- Job: a roof over the drive stage under a pipetting machine's sliding labware deck. Spills of 50 ml must run off outside the stage.
- Datum: middle of the deck's carriages, on the saddle's top face; x right, y back, z up.
- Saddle: 192 x 112 mm, centred on y -6, M3 threads at (±86, ±40). It moves 4.5 mm to front and back, with the roof.
- Two carriages (x ±67, y ±20), a pinion (back to y 35) and a 5 mm home sensor at (0, -19) stand up through the roof.
- Deck: slides along x, underside at z 4, hollow from y -26 to 45.
- Fixed cover below: top at z -3. Its kerb round the saddle, 201 x 129 mm outside, reaches z -0.6.
- Transport lock: a 4 mm pin drops from the deck at (106, 53) to z -0.5. It holds the empty deck, 4.7 x 9.81 = 46 N, if the machine is stood on end.
- Wiped with 70% ethanol.
- 200 a year.

Liquid has to be led away from the carriages and past the kerb, within the 4 mm under the deck. The roof is 224 x 144 mm, cast in polyurethane and painted; 200 a year would not pay for an injection mould.

- **Upstand:** a 2 mm wall round carriages and pinion, at least 2 mm clear of them, and 0.5 mm clear of the home sensor, which moves with the roof. It ends at z 4 within the deck's hollow, so the deck passes freely.
- **Fall:** the top drops 1 mm from the upstand to the rim.
- **Skirt:** it reaches z -2.2, which is 1.6 mm below the kerb's top and 0.8 mm above the cover. Front and back it stands 5.5 mm off the kerb, so 1 mm remains at the end of travel.
- **Screws** are countersunk into flat lands, as the deck runs 1 mm above.
- **Lock:** a 9 mm boss backs the 4.4 mm pin hole. Over 3 mm of full pin the pressure is 46 / (4 x 3) = 4 MPa.

The model, in FreeCAD:

```python
"""Drip plate. A roof over the stage: it falls from an upstand round the carriages to a skirt outside the base cover's kerb.
The origin is the middle of the saddle's top face, 6 mm in front of the brief's datum."""

import FreeCAD as App
import Part
from FreeCAD import Vector


def pair(half, about=0):
    return [about - half, about + half]


PLATE = 12
DECK_GUIDE_TOP = 14
DECK_T = 20
DECK_AT = Vector(0, 0, 84)
CHANNEL_DEPTH = 9
DECK_RAIL_Z = DECK_AT.z + CHANNEL_DEPTH
LOCK_AT = DECK_AT + Vector(106, 53, DECK_T)
LOCK_PIN = 4
CAR_SEAT_DEPTH = 1
SADDLE_TOP = DECK_RAIL_Z - DECK_GUIDE_TOP + CAR_SEAT_DEPTH
SADDLE_AT = Vector(0, -6, SADDLE_TOP - PLATE)
DRIP_W, DRIP_L, DRIP_R, DRIP_T, DRIP_FALL, DRIP_SKIRT = 224, 144, 6, 2, 1, 2.2
DRIP_AT = Vector(0, SADDLE_AT.y, SADDLE_TOP)
DRIP_WINDOW, DRIP_WINDOW_Y, DRIP_UPSTAND = (140, 59), 7.5, DECK_AT.z - SADDLE_TOP
WALL = 3
BOSS_D = 12
CLEARANCE = {3: 3.4}
SUNK = "ISO10642"
HEADS = {SUNK: {3: (6.72, 1.86)}}
SCREWS = {
    "Drip plate screw": (SUNK, 3, 10, [Vector(x, y, SADDLE_TOP + DRIP_T + DRIP_FALL) for x in pair(86) for y in pair(40)]),
}


def seats(at, name):
    """The places of a pattern of screws, seen from a piece that stands at `at`."""
    return [place - at for place in SCREWS[name][3]]


def rounded(width, length, radius, z, spot=(0, 0)):
    """The outline of a rounded rectangle at that height."""
    x, y = width / 2 - radius, length / 2 - radius
    arcs = []
    for k, (dx, dy) in enumerate([(x, y), (-x, y), (-x, -y), (x, -y)]):
        centre = Vector(spot[0] + dx, spot[1] + dy, z)
        arcs.append(Part.makeCircle(radius, centre, Vector(0, 0, 1), 90 * k, 90 * (k + 1)))
    edges = []
    for arc, following in zip(arcs, arcs[1:] + arcs[:1]):
        start = arc.valueAt(arc.LastParameter)
        end = following.valueAt(following.FirstParameter)
        edges += [arc, Part.LineSegment(start, end).toShape()]
    return Part.Wire(edges)


def clear(shape, at, name):
    """Clearance holes, with the countersink that the heads need."""
    kind, d, length, _ = SCREWS[name]
    head, high = HEADS[kind][d]
    for place in seats(at, name):
        shape = shape.cut(Part.makeCylinder(CLEARANCE[d] / 2, length, place - Vector(0, 0, length)))
        shape = shape.cut(Part.makeCone(d / 2, head / 2, high, place - Vector(0, 0, high)))
    return shape


def pocket(shape, size, z, depth, spot=(0, 0)):
    """A rounded pocket from that height down, or up if the depth is negative."""
    outline = Part.Face(rounded(*size, z, spot))
    return shape.cut(outline.extrude(Vector(0, 0, -depth)))


middle, upstand = (0, DRIP_WINDOW_Y - DRIP_AT.y), (*(side + 2 * DRIP_T for side in DRIP_WINDOW), 2 * DRIP_T)
lock = (LOCK_AT.x, LOCK_AT.y - DRIP_AT.y)

rim = rounded(DRIP_W, DRIP_L, DRIP_R, DRIP_T)
crown = rounded(*upstand, DRIP_T + DRIP_FALL, middle)
plate = Part.makeLoft([rim, crown], True, True)
plate = plate.fuse(Part.Face(rim).extrude(Vector(0, 0, -DRIP_T - DRIP_SKIRT)))
plate = plate.fuse(Part.Face(crown).extrude(Vector(0, 0, DRIP_UPSTAND - DRIP_T - DRIP_FALL)))
plate = pocket(plate, (DRIP_W - 2 * DRIP_T, DRIP_L - 2 * DRIP_T, DRIP_R - DRIP_T), 0, DRIP_SKIRT)
plate = pocket(plate, (*DRIP_WINDOW, DRIP_T), 0, -DRIP_UPSTAND, middle)

for place in seats(DRIP_AT, "Drip plate screw"):
    plate = plate.fuse(Part.makeCylinder(BOSS_D / 2, DRIP_T, place - Vector(0, 0, DRIP_T)))

lock_foot, lock_h = Vector(*lock, -DRIP_SKIRT), DRIP_SKIRT + DRIP_T + DRIP_FALL
plate = plate.fuse(Part.makeCylinder(LOCK_PIN / 2 + WALL - 0.5, lock_h, lock_foot))
plate = plate.cut(Part.makeCylinder((LOCK_PIN + 0.4) / 2, lock_h, lock_foot))
plate = clear(plate, DRIP_AT, "Drip plate screw")

result = plate.removeSplitter()
Part.show(result)
```
